This part joins a scooter's frame to its steering: the steerer turns inside it on two ball rings.

- A steel neck, 35 mm deep and 30 mm wide, meets it from behind and below, at 50.5 degrees to the steering axis. The two centre lines cross.
- Bought headset cups go in at both ends, with spigots 30.2 mm in diameter and 8 mm long. Each ball ring then lies 4.2 mm beyond the tube's end.
- The steerer, 25.4 mm in diameter, passes through freely.
- A 200 N pull on the handlebar, 690 mm above the upper ball ring. Neither ring should see more than 2 kN.
- The cups must be in line, or the steering binds.
- Outdoor use; 40,000 a year.

The neck is steel, so this is steel too: S355 tube, 33 mm outside with a 2.5 mm wall, sawn and welded to the neck. The 28 mm bore leaves 1.3 mm round the steerer.

At 81.5 mm long it sets the ball rings 90 mm apart. The upper one then carries 200 N x (690 + 90) / 90 = 1.7 kN. The length also suits the weld. Cut at 50.5 degrees, the neck's 35 mm depth covers 45 mm of the tube, and the joint can stay about 14 mm or more from either end, clear of the cup seats.

Welding pulls a thin tube out of round, so the ends are faced and the seats bored afterwards. They are 30.12 mm in diameter, for a press fit of 0.08 mm, and 9 mm deep, so that each cup lands on its rim and not on its spigot. About 1.4 mm of wall remains there.

The part in OpenSCAD (millimetres):

```openscad
// Head tube.

$fn = 96;

HEAD_L = 81.5;
HEAD_D = 33;
HEAD_WALL = 2.5;
SEAT_DEPTH = 9;
CUP_SEAT = 30.2;
PRESS = 0.08;

eps = 0.01;

module tube(d, bore, length) {
    difference() {
        cylinder(d = d, h = length);
        translate([0, 0, -eps])
            cylinder(d = bore, h = length + 2 * eps);
    }
}

module head() {
    difference() {
        tube(HEAD_D, HEAD_D - 2 * HEAD_WALL, HEAD_L);
        for (z = [-eps, HEAD_L - SEAT_DEPTH])
            translate([0, 0, z])
                cylinder(d = CUP_SEAT - PRESS, h = SEAT_DEPTH + eps);
    }
}

head();
```
